We need 50,000 covers a year to close the gears of a model aircraft servo and hang it in its tray. Datum: middle of the servo's base, x lengthwise, z up, in mm.
- Case rim 40.6 x 19.6 at z 24.3, its inner step 39.6 x 18.6 and 0.7 high; four 2 mm screws at x ±18.1, y ±7.6, tips z 31.0.
- Tray: grommets for 4.5 holes on 49 x 10, lug undersides z 26.
- Output bearing 10 x 2.5, x 10.2, from z 35.2: 200 N sideways.
- Gear pins: 2 mm, x -1.2, top z 35.5, 86 N; 1.5 mm, x -10.8, top z 35.9. Their gears end at z 33.2 and 34.45.
- Wheels: 15.6 across, x -1.2, to z 34.4, top recessed 12.5 across; 17.2 across, x 10.2, to z 31.0, or 31.2 at full end play; 16.2 across, x -10.8, to z 26.35.
- Stop pin 1.5 mm, 6.3 off the output axis, top z 33.7: halt it at ±90° from +x, 121 N.
- Output shaft: 5.9 mm in the cover's hole; its horn begins at z 39.6.
- Label 8.8 x 13.6 x 0.2, middle at x -9.9, let in flush.

Bearing, pins and stop all load this cover from inside, so it is moulded in stiff PA6-GF30, and the seats are formed in the same tool.

The bearing slips into a 10.01 mm pocket with 0.2 mm of end play, under a raised collar that gives it a roof. The 2 mm pin's boss reaches down into the wheel's recess to hold about 1.85 mm of pin: 86 / (2 x 1.85) = 23 MPa. A cross rib ties it to the sides. Both pin bosses end 0.1 mm above their gears.

The stop pin meets two ribs 1.3 mm thick. Each has a buttress behind it, since 121 N would otherwise bend a thin fin.

The screws form their threads in 1.65 mm pilot holes, over about 5.6 mm. The lugs are 2.4 mm thick, with forked holes and a sloping rib back to the wall. The tool parts under the lugs.

The model, in CadQuery:

```python
"""Gear cover."""

import math
import cadquery as cq

LENGTH, WIDTH, HEIGHT = 41, 20, 39
CORNER_R = 1.0
SEAM_Z = 24.3
DRAFT = 0.55
WALL = 1.1
STEP_INSET = 0.65
STEP_H = 0.7
ROOT_R = 0.4
SCREW_X, SCREW_Y = 18.1, 7.6  # case screws
CLEAR_D, PILOT_D, PILOT_END_Z = 2.2, 1.65, 31.6
COVER_POST_R = 2.0
CORNERS = [(i * SCREW_X, j * SCREW_Y) for i in (-1, 1) for j in (-1, 1)]
TAB_SPAN, TAB_W, TAB_Z, TAB_T, TAB_R = 55, 17.6, 26, 2.4, 1.0
MOUNT_X, MOUNT_Y, MOUNT_D, FORK_W = 49, 10, 4.5, 2.6
RIB_W, RIB_TOP_Z = 2, 30.8
WALL_ROWS = [(TAB_Z, 0), (29, 0.05), (32, 0.18), (34.5, 0.5), (37, 1.2)]  # height, and how far the sides lean in
LEDGE_Z, WALL_EDGE_R = 32.5, 0.25
WAVE = [(-19.5, LEDGE_Z), (-8, 33.8), (4, 35.9), (7.7, 36.3), (17.2, LEDGE_Z)]  # top of the side walls
WAVE_RADII = [10, 60, 20, 4, 3]
SHOULDER_Z = 36.2
SHOULDER_ROWS = [(32, -20.2, 20.1, 9.35, 0.8), (SHOULDER_Z, -20.0, 18.5, 8.55, 0.8)]  # height, from x, to x, half width, corner
NOSE_X, NOSE_ANGLE, NOSE_R = -20.0, 21, 14
PLINTH_Z = 37.2
PLINTH_ROWS = [(32.6, -17.1, 18.2, 8.35, 2.0), (PLINTH_Z, -15.5, 17.8, 7.65, 1.6)]
EDGE_R = 0.35
LABEL_X, LABEL_L, LABEL_W, LABEL_R, LABEL_T, LABEL_PLAY = -9.9, 8.8, 13.6, 1.1, 0.2, 0.1
PANEL_Z = 37.55
PANEL = [(-4.2, 4.9), (2.5, 7.0), (17.2, 7.0)]  # half of the raised panel round the shaft
PANEL_RADII = [0.4, 12, 5]
GROOVES, GROOVE_PITCH, GROOVE_W, GROOVE_DEPTH, GROOVE_END_R = 5, 1.8, 0.5, 0.25, 8.8
COLLAR_D, COLLAR_TOP_D, SHAFT_HOLE_D = 12.6, 11.2, 6.3
ROOF_Z, LOW_ROOF_Z = 36.0, 31.45  # undersides of plinth and ledge
CENTRE_BOSS_D, OUTER_BOSS_D, BOSS_RIB_T, BOSS_RIB_L = 4.4, 3.3, 0.9, 16  # seats of the gear pins
WHEEL_ROOM_D, WHEEL_ROOM_Z = 16, 34.75  # room for the third wheel
STOP_RIB_T, STOP_RIB_L, STOP_RIB_Y, STOP_RIB_Z = 1.3, 3.6, 7.1, 31.6
BUTTRESS_L, BUTTRESS_T, BUTTRESS_Y = 3.9, 1.0, 5.95
GEAR_MODULE, PINION_2_TEETH, WHEEL_3_TEETH = 0.4, 10, 38
OUTPUT_X, OUTPUT_CENTRES = 10.2, 11.4  # output axis, and its distance from the 2 mm gear pin
CENTRE_X = OUTPUT_X - OUTPUT_CENTRES
OUTER_X = CENTRE_X - GEAR_MODULE * (PINION_2_TEETH + WHEEL_3_TEETH) / 2
CENTRE_PIN_D, CENTRE_PIN_L, OUTER_PIN_D, OUTER_PIN_L = 2, 13.8, 1.5, 9.8  # DIN 5402-3 needles, which are never longer than this
PIN_SLIP = 0.01
GEAR_2_Z = 24.95
PINION_2_L = 6.3
DRUM_DEPTH = 3.2
GEAR_3_Z = 26.65
WHEEL_3_T = 2.9
PINION_3_FACE = 4.85
DISH_DEPTH = 1.2
PINION_3_L = PINION_3_FACE + WHEEL_3_T - DISH_DEPTH
OUTPUT_Z = 26.6
HUB_TOP = 8.6
BEARING_D = 10
BEARING_W = 2.5
COVER_POCKET_D = BEARING_D + 0.01
OUTPUT_END_PLAY = 0.2
RELIEF_D = 8.8
STOP_PIN_D = 1.5
LEAD_IN = 0.2
UPPER_BEARING_Z = OUTPUT_Z + HUB_TOP
END_PLAY = 0.05
CENTRE_PIN_Z, OUTER_PIN_Z = 21.7, 26.1
SLOPE = math.tan(math.radians(DRAFT))
LENGTHWISE = cq.Plane.XZ().location


def rounded(points, radii, location):
    """A closed outline with a radius for each corner, 0 for a sharp one."""
    corners = [cq.Vector(x, y, 0) for x, y in points]
    wire = cq.Wire.makePolygon(corners, close=True)
    for corner, radius in zip(corners, radii):
        if radius:
            vertex = min(wire.Vertices(), key=lambda v: (v.Center() - corner).Length)
            wire = wire.fillet2D(radius, [vertex])
    return wire.moved(location)


def slab(z, x0, x1, half, corner):
    """A level rounded rectangle, centred in y."""
    return rounded([(x0, -half), (x1, -half), (x1, half), (x0, half)], [corner] * 4, cq.Location((0, 0, z)))


def plan(z, inset=0.0):
    """The case's outline, set in all round."""
    return slab(z, inset - LENGTH / 2, LENGTH / 2 - inset, WIDTH / 2 - inset, max(CORNER_R - inset, 0.4))


def corner_pads(z, radius):
    """Four pads, round about the case screws and open toward the corners."""
    pad = cq.Sketch().rect(10, 10).vertices().fillet(radius).reset()
    return (
        cq.Workplane("XY", origin=(0, 0, z))
        .rarray(2 * (SCREW_X + 5 - radius), 2 * (SCREW_Y + 5 - radius), 2, 2)
        .placeSketch(pad)
    )


def room_plan(z, inset, post_r):
    """The inside of the case between its corner posts."""
    x, y = LENGTH / 2 - inset, WIDTH / 2 - inset
    post_x, post_y = SCREW_X - post_r, SCREW_Y - post_r
    points = [
        (x, -post_y), (x, post_y), (post_x, post_y),
        (post_x, y), (-post_x, y), (-post_x, post_y),
        (-x, post_y), (-x, -post_y), (-post_x, -post_y),
        (-post_x, -y), (post_x, -y), (post_x, -post_y),
    ]
    return rounded(points, [ROOT_R + 0.2, ROOT_R + 0.2, post_r] * 4, cq.Location((0, 0, z)))


def room(mouth, floor, inset, post_r):
    """A drafted hollow of the case."""
    lean = SLOPE * abs(floor - mouth)
    return cq.Solid.makeLoft([room_plan(mouth, inset, post_r), room_plan(floor, inset + lean, post_r + lean)], True)


def turned(x, *points):
    """A round piece on the upright axis at x, from (diameter, z) points."""
    return (
        cq.Workplane("XZ", origin=(x, 0, 0))
        .polyline([(d / 2, z) for d, z in points])
        .close()
        .revolve(360, (0, 0, 0), (0, 1, 0))
    )


def peg(x, y, d, z0, z1):
    """A drafted pin, d across at z0 and narrowing toward z1."""
    height = abs(z1 - z0)
    return cq.Solid.makeCone(d / 2, d / 2 - SLOPE * height, height, cq.Vector(x, y, z0), cq.Vector(0, 0, z1 - z0))


def fin(x, y, length, width, z0, z1):
    """A drafted rib, full size at z0 and narrowing toward z1."""
    less = 2 * SLOPE * abs(z1 - z0)
    return (
        cq.Workplane("XY", origin=(x, y, z0))
        .rect(length, width)
        .workplane(offset=z1 - z0)
        .rect(length - less, width - less)
        .loft(ruled=True)
    )


def pin_seat(x, d, mouth, floor):
    """A blind seat for a gear pin, with its lead-in."""
    return turned(x, (0, mouth), (d + 2 * LEAD_IN, mouth), (d, mouth + LEAD_IN), (d, floor), (0, floor))


def lowest(edge):
    """Height of the lower end of an edge."""
    return min(v.Z for v in edge.Vertices())


def shoulder(wall=0.0):
    """The middle tier of the gear cover, with its sloping nose; with a wall, the room inside it."""
    slope = math.tan(math.radians(NOSE_ANGLE))
    top, foot_z = SHOULDER_Z - wall, LEDGE_Z - wall / math.cos(math.radians(NOSE_ANGLE))
    knee_x = NOSE_X + (top - foot_z) / slope
    rows = [slab(z - wall, x0 + wall, x1 - 1.4 * wall, half - 1.1 * wall, corner) for z, x0, x1, half, corner in SHOULDER_ROWS]
    nose = rounded(
        [(NOSE_X - 1, foot_z - slope), (knee_x, top), (0, top), (0, HEIGHT), (NOSE_X - 1, HEIGHT)],
        [0, NOSE_R - wall, 0, 0, 0],
        LENGTHWISE,
    )
    tier = cq.Workplane(obj=cq.Solid.makeLoft(rows, True)).cut(
        cq.Workplane("XZ").add(nose).toPending().extrude(WIDTH, both=True)
    )
    if not wall:
        tier = (
            tier.edges()
            .filter(lambda e: lowest(e) > LEDGE_Z - 0.2 and abs(e.Center().y) + max(e.Center().x - 10, 0) > 5)
            .fillet(EDGE_R)
        )
    return tier


def cover_skin():
    """The outside of the gear cover as one solid."""
    # Walls, whose sides rise in a wave to a crest beside the shaft
    rows = [
        slab(z, SLOPE * (z - TAB_Z) - LENGTH / 2, LENGTH / 2 - SLOPE * (z - TAB_Z), WIDTH / 2 - lean, CORNER_R)
        for z, lean in WALL_ROWS
    ]
    wave = rounded(
        [(-LENGTH, LEDGE_Z), *WAVE, (LENGTH, LEDGE_Z), (LENGTH, HEIGHT), (-LENGTH, HEIGHT)],
        [0, *WAVE_RADII, 0, 0, 0],
        LENGTHWISE,
    )
    skin = (
        cq.Workplane(obj=cq.Solid.makeLoft(rows))
        .cut(cq.Workplane("XZ").add(wave).toPending().extrude(WIDTH, both=True))
        .edges()
        .filter(lambda e: lowest(e) > LEDGE_Z - 0.1 and (abs(e.Center().y) > WIDTH / 4 or abs(e.Center().x) > LENGTH / 2 - 0.2))
        .fillet(WALL_EDGE_R)
    )
    skin = skin.union(cq.Workplane("XY").add(plan(SEAM_Z)).toPending().extrude(TAB_Z - SEAM_Z))
    skin = skin.union(shoulder())

    # Plinth with the label's recess
    plinth = (
        cq.Workplane(obj=cq.Solid.makeLoft([slab(*row) for row in PLINTH_ROWS], True))
        .faces(">Z")
        .edges()
        .fillet(EDGE_R)
    )
    label = slab(
        PLINTH_Z - LABEL_T,
        LABEL_X - LABEL_L / 2 - LABEL_PLAY,
        LABEL_X + LABEL_L / 2 + LABEL_PLAY,
        LABEL_W / 2 + LABEL_PLAY,
        LABEL_R + LABEL_PLAY,
    )
    skin = skin.union(plinth).cut(cq.Workplane("XY").add(label).toPending().extrude(LABEL_T))

    # Raised panel, its grooves, and the collar round the shaft
    panel = rounded(
        [(x, -y) for x, y in PANEL] + PANEL[::-1],
        PANEL_RADII + PANEL_RADII[::-1],
        cq.Location((0, 0, PLINTH_Z)),
    )
    grooves = (
        cq.Workplane("XY", origin=(PANEL[0][0] + 0.5 + GROOVE_END_R / 2, 0, PANEL_Z))
        .rarray(1, GROOVE_PITCH, 1, GROOVES)
        .rect(GROOVE_END_R, GROOVE_W)
        .extrude(-GROOVE_DEPTH)
        .cut(cq.Workplane("XY", origin=(OUTPUT_X, 0, PANEL_Z)).circle(GROOVE_END_R).extrude(-GROOVE_DEPTH))
    )
    collar = cq.Solid.makeCone(
        COLLAR_D / 2, COLLAR_TOP_D / 2, HEIGHT - PANEL_Z, cq.Vector(OUTPUT_X, 0, PANEL_Z), cq.Vector(0, 0, 1)
    )
    skin = (
        skin.union(cq.Workplane("XY").add(panel).toPending().extrude(PANEL_Z - PLINTH_Z))
        .cut(grooves)
        .union(collar)
        .edges(">Z")
        .fillet(EDGE_R)
    )

    # Forked tabs, each braced by a rib
    fork = (
        cq.Sketch()
        .rect(TAB_SPAN, TAB_W)
        .vertices()
        .fillet(TAB_R)
        .reset()
        .rarray(MOUNT_X, MOUNT_Y, 2, 2)
        .circle(MOUNT_D / 2, mode="s")
        .reset()
        .rarray(TAB_SPAN, MOUNT_Y, 2, 2)
        .rect(TAB_SPAN - MOUNT_X, FORK_W, mode="s")
        .reset()
        .clean()
    )
    countersink = cq.Solid.makeCone(MOUNT_D / 2 - 0.1, MOUNT_D / 2 + 0.25, 0.35)
    root, tip = LENGTH / 2 - 0.1, TAB_SPAN / 2 - 0.2
    rib = (
        cq.Workplane("XZ")
        .polyline([(-tip, TAB_Z + TAB_T), (tip, TAB_Z + TAB_T), (root, RIB_TOP_Z), (-root, RIB_TOP_Z)])
        .close()
        .extrude(RIB_W / 2, both=True)
    )
    return (
        skin.union(cq.Workplane("XY", origin=(0, 0, TAB_Z)).placeSketch(fork).extrude(TAB_T, taper=1))
        .cut(
            cq.Workplane("XY", origin=(0, 0, TAB_Z + TAB_T - 0.35))
            .rarray(MOUNT_X, MOUNT_Y, 2, 2)
            .eachpoint(lambda loc: countersink.moved(loc), True)
        )
        .union(rib)
    )


def cover_room():
    """The room for the gears inside the cover."""
    (z0, x0, _, half0, corner), (_, x1, _, half1, _) = PLINTH_ROWS
    plinth_room = cq.Solid.makeLoft(
        [
            slab(z0 - WALL, x0 + WALL, OUTPUT_X - 3, half0 - WALL, corner - WALL),
            slab(ROOF_Z, x1 + WALL + 0.3, OUTPUT_X - 3.1, half1 - WALL, corner - WALL),
        ],
        True,
    )
    wheel_room = turned(
        CENTRE_X,
        (0, TAB_Z),
        (WHEEL_ROOM_D + 0.2, TAB_Z),
        (WHEEL_ROOM_D, WHEEL_ROOM_Z - 0.25),
        (WHEEL_ROOM_D - 0.5, WHEEL_ROOM_Z),
        (0, WHEEL_ROOM_Z),
    )
    return (
        shoulder(WALL)
        .union(plinth_room)
        .cut(peg(OUTPUT_X, 0, BEARING_D + 2 * WALL + 0.3, ROOF_Z + 0.1, SHOULDER_Z - WALL))
        .cut(corner_pads(ROOF_Z, COVER_POST_R + 0.3).extrude(-(ROOF_Z - LOW_ROOF_Z + 1), taper=1))
        .union(room(SEAM_Z + STEP_H, LOW_ROOF_Z, WALL + 0.05, COVER_POST_R))
        .union(wheel_room)
    )


cover = (
    cover_skin()
    .cut(cover_room())
    .cut(cq.Workplane("XY").add(plan(SEAM_Z, STEP_INSET)).toPending().extrude(STEP_H))
)

# Seats for the gear pins; ribs tie the centre one to the sides
cover = cover.union(fin(CENTRE_X, 0, BOSS_RIB_T, BOSS_RIB_L, ROOF_Z + 0.1, WHEEL_ROOM_Z + 0.1))
for x, boss_d, pin_d, gear_top, pin_top in (
    (CENTRE_X, CENTRE_BOSS_D, CENTRE_PIN_D, GEAR_3_Z + PINION_3_L, CENTRE_PIN_Z + CENTRE_PIN_L),
    (OUTER_X, OUTER_BOSS_D, OUTER_PIN_D, GEAR_2_Z + DRUM_DEPTH + PINION_2_L, OUTER_PIN_Z + OUTER_PIN_L),
):
    cover = cover.union(peg(x, 0, boss_d, ROOF_Z, gear_top + 2 * END_PLAY))
    cover = cover.cut(pin_seat(x, pin_d + PIN_SLIP, gear_top + 2 * END_PLAY, pin_top + 2 * END_PLAY))

# Ribs that the stop pin meets, each with a buttress behind it
rib_x = OUTPUT_X - (STOP_PIN_D + STOP_RIB_T) / 2 + 0.02
for side in (-1, 1):
    cover = cover.union(fin(rib_x, side * STOP_RIB_Y, STOP_RIB_T, STOP_RIB_L, SHOULDER_Z - WALL + 0.1, STOP_RIB_Z))
    cover = cover.union(fin(rib_x - BUTTRESS_L / 2, side * BUTTRESS_Y, BUTTRESS_L, BUTTRESS_T, ROOF_Z + 0.1, STOP_RIB_Z))

# Pocket for the upper bearing
mouth, floor = SHOULDER_Z - WALL, UPPER_BEARING_Z + BEARING_W + OUTPUT_END_PLAY
cover = cover.cut(
    turned(
        OUTPUT_X,
        (0, mouth),
        (COVER_POCKET_D + 0.6, mouth),
        (COVER_POCKET_D, mouth + 0.3),
        (COVER_POCKET_D, floor),
        (RELIEF_D, floor),
        (RELIEF_D - 0.4, floor + 0.2),
        (SHAFT_HOLE_D, floor + 0.2),
        (SHAFT_HOLE_D, HEIGHT),
        (0, HEIGHT),
    )
)

# Pilot holes for the case screws
for x, y in CORNERS:
    cover = cover.cut(peg(x, y, PILOT_D, SEAM_Z + STEP_H, PILOT_END_Z))
    cover = cover.cut(
        cq.Solid.makeCone(CLEAR_D / 2, CLEAR_D / 2 - 0.4, 0.4, cq.Vector(x, y, SEAM_Z + STEP_H), cq.Vector(0, 0, 1))
    )

result = cover
```
